One of two side plates that hold a drone's pilot camera and guard it. Datum: the tilt pivot.
- Plates lie 14.85 mm below and 15.15 mm above. M3 screws come through the upper one 1 mm ahead of and 29 mm behind the pivot, and through the lower one 2.5 and 29 mm behind. They reach up to 5.5 mm in.
- The camera hangs on an M2 screw at the pivot. A second M2 screw, 5 mm from it, must stop the tilt at 0 and 40° up; it swings from 20° above to 20° below the level line behind the pivot.
- The lens sweeps a 15.5 mm radius and must not hit first in a crash. Its glass lies 14.9 mm out.
- The camera is 19 mm wide, and 1.5 mm spacers set the inner face of the cheek's web 11 mm from the lens's axis. The bosses must clear the camera too. The middle 115° of view, seen from above, stays clear.
- One part for left and right; 2,000 a year.

The cheek takes the crash for the lens, so I mill it from 7075-T6. The web is 2.4 mm thick. It swells to 5 mm only round the M3 threads: a post at the back and a short boss at each front screw. These stand (5 - 2.4) / 2 = 1.3 mm proud of the web, so the 1.5 mm spacers keep them 0.2 mm clear of the camera. A window lightens the middle.

The front edge stands 17 mm ahead of the pivot, 1.5 mm beyond the lens's sweep. Going further would cost view. At 40° of tilt the glass is 14.9 x cos 40° = 11.4 mm ahead, so the edge leads it by 5.6 mm, and atan(11/5.6) = 63° to each side keeps about 126° clear.

The second camera screw runs in an arc slot of 5 mm radius, whose ends are the tilt stops. Tightening the screws against the web holds the angle.

The threads are 6.5 mm deep, 1 mm past the longest screw. Both faces are alike, so the part turns over to serve the other side.

CAD program (FreeCAD, mm):

```python
"""Camera cheek. Lies flat: x toward the tail from the pivot, y up from the lower plate, 14.85 mm below the pivot. Both sides are alike, so it serves left and right."""

import math

import FreeCAD as App
import Part
from FreeCAD import Vector

HEAD_H = 1.65  # the craft stands on the heads of its M3 button screws
PLATE_T = 2.5
ARM_T = 6
STANDOFF_L = 21.5
ARM_Z = HEAD_H + PLATE_T
DECK_Z = ARM_Z + ARM_T
FLOOR_Z = DECK_Z + PLATE_T
TOP_Z = FLOOR_Z + STANDOFF_L
M2_HOLE = 2.2
CHEEK_WEB = 2.4
CHEEK_BOSS = 5
CHEEK_NOSE = 17  # ahead of the pivot: the cheeks lead the lens at every tilt
NOSE_SCREW_Y, CHIN_SCREW_Y, CHEEK_SCREW_Y = -141, -137.5, -111
PIVOT_Y = -140
PIVOT_Z = 19
CAMERA_TILT_MAX = 40
LOCK_R = 5  # a second screw runs in an arc slot, which ends the tilt
CHEEK_TAP, CHEEK_DRILL = 6.5, 8.3  # depths


def outline(points, radius=0.0):
    """A closed outline through points (x, y) or (x, y, corner radius)."""
    corners = [(Vector(x, y, 0), own[0] if own else radius) for x, y, *own in points]
    edges, ends = [], []
    for i, (p, r) in enumerate(corners):
        if not r:
            ends.append((p, p, None))
            continue
        u = (corners[i - 1][0] - p).normalize()
        v = (corners[(i + 1) % len(corners)][0] - p).normalize()
        half = u.getAngle(v) / 2
        inward = (u + v).normalize()
        start = p + u * (r / math.tan(half))
        end = p + v * (r / math.tan(half))
        middle = p + inward * (r / math.sin(half) - r)
        ends.append((start, end, Part.Arc(start, middle, end).toShape()))
    for i, (start, end, arc) in enumerate(ends):
        if arc:
            edges.append(arc)
        edges.append(Part.LineSegment(end, ends[(i + 1) % len(ends)][0]).toShape())
    return Part.Face(Part.Wire(edges))


def extrude_both(face, amount):
    """Extrude a face in XY by amount each way."""
    return face.translated(Vector(0, 0, -amount)).extrude(Vector(0, 0, 2 * amount))


CHEEK_H = TOP_Z - ARM_Z
CHEEK_BACK = CHEEK_SCREW_Y - PIVOT_Y + 3.2
CHEEK_EDGE = [(-8.5, 0, 1.5), (CHEEK_BACK, 0, 1), (CHEEK_BACK, CHEEK_H, 1), (-4.5, CHEEK_H, 1.5), (-CHEEK_NOSE, 25.5, 4), (-CHEEK_NOSE, 9.3, 4)]
CHEEK_WINDOW = [(8.5, 4.5), (23, 4.5), (23, CHEEK_H - 4.5), (7, CHEEK_H - 4.5), (10.5, CHEEK_H / 2)]
CHEEK_BOSS_H, CHEEK_BOSS_W, CHEEK_WINDOW_R = 10, 6.4, 2.5
CHEEK_HOLES = [(NOSE_SCREW_Y - PIVOT_Y, CHEEK_H), (CHEEK_SCREW_Y - PIVOT_Y, CHEEK_H), (CHIN_SCREW_Y - PIVOT_Y, 0), (CHEEK_SCREW_Y - PIVOT_Y, 0)]


def cheek_bosses():
    """Where the cheek keeps its full thickness: a post at the back, and a boss for each front screw."""
    w, top, low = CHEEK_BOSS_W / 2, CHEEK_HOLES[0][0], CHEEK_HOLES[2][0]
    return [outline([(CHEEK_BACK - 2 * w, 0), (CHEEK_BACK, 0, 1), (CHEEK_BACK, CHEEK_H, 1), (CHEEK_BACK - 2 * w, CHEEK_H)]),
            outline([(top - w + 0.4, CHEEK_H - CHEEK_BOSS_H, 2), (top + w - 0.4, CHEEK_H - CHEEK_BOSS_H, 2), (top + w - 0.4, CHEEK_H), (top - w + 0.4, CHEEK_H)]),
            outline([(low - w + 0.4, 0), (low + w - 0.4, 0), (low + w - 0.4, CHEEK_BOSS_H, 2), (low - w + 0.4, CHEEK_BOSS_H, 2)])]


def lock_slot():
    pivot = Vector(0, PIVOT_Z - ARM_Z, 0)
    a = math.radians(CAMERA_TILT_MAX / 2 - 1)
    r = M2_HOLE / 2
    up, down = Vector(math.cos(a), math.sin(a), 0), Vector(math.cos(a), -math.sin(a), 0)
    outer_low, outer_high = pivot + down * (LOCK_R + r), pivot + up * (LOCK_R + r)
    inner_low, inner_high = pivot + down * (LOCK_R - r), pivot + up * (LOCK_R - r)
    tip_high = pivot + up * LOCK_R + Vector(-math.sin(a), math.cos(a), 0) * r
    tip_low = pivot + down * LOCK_R + Vector(-math.sin(a), -math.cos(a), 0) * r
    arcs = [Part.Arc(outer_low, pivot + Vector(LOCK_R + r, 0, 0), outer_high),
            Part.Arc(outer_high, tip_high, inner_high),
            Part.Arc(inner_high, pivot + Vector(LOCK_R - r, 0, 0), inner_low),
            Part.Arc(inner_low, tip_low, outer_low)]
    return Part.Face(Part.Wire([arc.toShape() for arc in arcs]))


cheek = extrude_both(outline(CHEEK_EDGE), CHEEK_WEB / 2)
cheek = cheek.multiFuse([extrude_both(boss, CHEEK_BOSS / 2) for boss in cheek_bosses()]).removeSplitter()
for face in (outline(CHEEK_WINDOW, CHEEK_WINDOW_R), lock_slot()):
    cheek = cheek.cut(extrude_both(face, CHEEK_BOSS))
cheek = cheek.cut(Part.makeCylinder(M2_HOLE / 2, 2 * CHEEK_BOSS, Vector(0, PIVOT_Z - ARM_Z, -CHEEK_BOSS)))
for x, y in CHEEK_HOLES:
    inward = Vector(0, -1 if y else 1, 0)
    cheek = cheek.cut(Part.makeCylinder(1.5, CHEEK_TAP, Vector(x, y, 0), inward))
    cheek = cheek.cut(Part.makeCylinder(1.25, CHEEK_DRILL, Vector(x, y, 0), inward))

result = cheek.removeSplitter()
Part.show(result)
```
